- Turns a quadcopter's upright rotor shaft from a motor that lies across it.
- Datum: rotor axis, z up from the ground, mm.
- Pinion: PA6, 7 teeth, module 0.4, 20 degrees, shift 0.25. Tip radius 1.88, root radius 1.02, axis z 8.3; its free end stops 2.4 from the rotor axis, and the motor's 1.0 diameter shaft stands out of it to 2.3. Ratio 2.86.
- Shaft: knurled to 1.8 diameter from z 5.55 to 9.9, with a shoulder facing down at z 10.3.
- Bushes: the lower one's top is at z 5.0, 3 diameter; the upper one's underside is at z 10.5.
- Housing: radius 4.75 at its nearest, floor z 4.5.
- Peak loads: 1.3 mN m on the pinion, 3.2 mN m on the shaft after friction, and 0.36 N of lift along the shaft. 15,700 rpm at full throttle.
- Mesh must come right without shims. 400,000 a year.

Acetal slides well on bronze and on the nylon pinion, and moulding gives all 20 teeth at once.

The height is set by the bushes. The foot stands on the lower one at z 5.0, where tooth force pushes it, and the hub ends at 10.3, leaving 0.2 mm of end play. Lift can only raise the gear deeper into mesh, and 0.06 mm still remains at the tooth tips.

The pinion has no involute inside its base radius of 1.316 mm. On this gear that corresponds to 1.316 x 20/7 = 3.76 mm, so the teeth begin at 3.80 mm. They end at 4.50, where the housing is close. Each section is the rack that the pinion rolls on at that radius, cut off before it becomes a point. Peak tooth force is 1.3 mN m / 1.4 mm = 0.93 N, taken at the pinion's pitch radius.

The 1.72 mm bore presses on the 1.8 mm knurl, inside a hub wall of 0.94 mm. The hub clears the pinion's end by about 0.6 mm and the tip of the motor's shaft, which is nearer, by 2.3 - 1.82 = 0.48 mm.

CAD program (CadQuery, mm):

```python
"""Crown gear."""

import math
import cadquery as cq

RIB_DRAFT = 0.6
LEAD_IN = 0.3
MOTOR_Z = 8.3
MODULE, PINION_TEETH, CROWN_TEETH, PRESSURE, SHIFT, BACKLASH = 0.4, 7, 20, 20, 0.25, 0.3
RATIO = CROWN_TEETH / PINION_TEETH
PINION_TIP_R, PINION_ROOT_R = MODULE * (PINION_TEETH / 2 + 0.95 + SHIFT), MODULE * (PINION_TEETH / 2 - 1.2 + SHIFT)
CROWN_IN, CROWN_OUT, CROWN_WEB, CROWN_HUB, CROWN_BORE = 3.75, 4.55, 0.82, 3.6, 1.72
CROWN_LAND = 0.16
LOWER_BUSH = (1.5, 3, 1.5)
UPPER_BUSH_Z = 10.5
LOWER_BUSH_Z = 3.5
END_PLAY = 0.2
CROWN_FOOT, CROWN_TOP, TIP_CLEAR = LOWER_BUSH_Z + LOWER_BUSH[2], UPPER_BUSH_Z - END_PLAY, 0.06
CROWN_ROOT_Z, CROWN_TIP_Z = MOTOR_Z - PINION_TIP_R - TIP_CLEAR - END_PLAY, MOTOR_Z - PINION_ROOT_R - TIP_CLEAR - END_PLAY


def tan(angle):
    return math.tan(math.radians(angle))


def pinion_half_angle(radius):
    """Half of the angle that a pinion tooth fills at this radius, in radians."""
    pitch_r, pressure = MODULE * PINION_TEETH / 2, math.radians(PRESSURE)
    involute = lambda angle: math.tan(angle) - angle
    thickness = MODULE * (math.pi / 2 + 2 * SHIFT * math.tan(pressure))
    return thickness / (2 * pitch_r) + involute(pressure) - involute(math.acos(min(1, pitch_r * math.cos(pressure) / radius)))


def crown_tooth_section(radius):
    """At each radius a face gear's tooth is the rack that the pinion rolls on there, cut off before it runs to a point."""
    rolling = radius / RATIO
    pressure = math.acos(MODULE * PINION_TEETH / 2 * math.cos(math.radians(PRESSURE)) / rolling)
    half = rolling * (math.pi / PINION_TEETH - pinion_half_angle(rolling)) - BACKLASH / 2
    at = lambda z: half - (z - MOTOR_Z + rolling) * math.tan(pressure)
    low, tip = CROWN_ROOT_Z - 0.02, min(CROWN_TIP_Z, MOTOR_Z - rolling + (half - CROWN_LAND / 2) / math.tan(pressure))
    corners = [(-at(low), low), (at(low), low), (at(tip), tip), (-at(tip), tip)]
    return cq.Wire.makePolygon([cq.Vector(radius, y, z) for y, z in corners], close=True)


def make_crown_gear():
    bore_r, lead = CROWN_BORE / 2, LEAD_IN / 2
    hub_base_r = CROWN_HUB / 2 + (CROWN_TOP - CROWN_ROOT_Z) * tan(RIB_DRAFT)
    body = (
        cq.Workplane("XZ")
        .polyline([
            (bore_r, CROWN_FOOT),
            (LOWER_BUSH[1] / 2, CROWN_FOOT),
            (LOWER_BUSH[1] / 2, CROWN_ROOT_Z - CROWN_WEB),
            (CROWN_OUT, CROWN_ROOT_Z - CROWN_WEB),
            (CROWN_OUT, CROWN_ROOT_Z),
            (hub_base_r, CROWN_ROOT_Z),
            (CROWN_HUB / 2, CROWN_TOP),
            (bore_r + lead, CROWN_TOP),
            (bore_r, CROWN_TOP - lead),
        ])
        .close()
        .revolve(360, (0, 0), (0, 1))
    )
    tooth = cq.Solid.makeLoft(
        [crown_tooth_section(r) for r in (CROWN_IN + 0.05, (CROWN_IN + CROWN_OUT) / 2, CROWN_OUT - 0.05)], True
    )
    teeth = (
        cq.Workplane("XY")
        .polarArray(0, 180 + 180 / CROWN_TEETH, 360, CROWN_TEETH)  # a gap faces the pinion
        .eachpoint(lambda loc: tooth.moved(loc))
    )
    return body.union(teeth)


result = make_crown_gear()
```
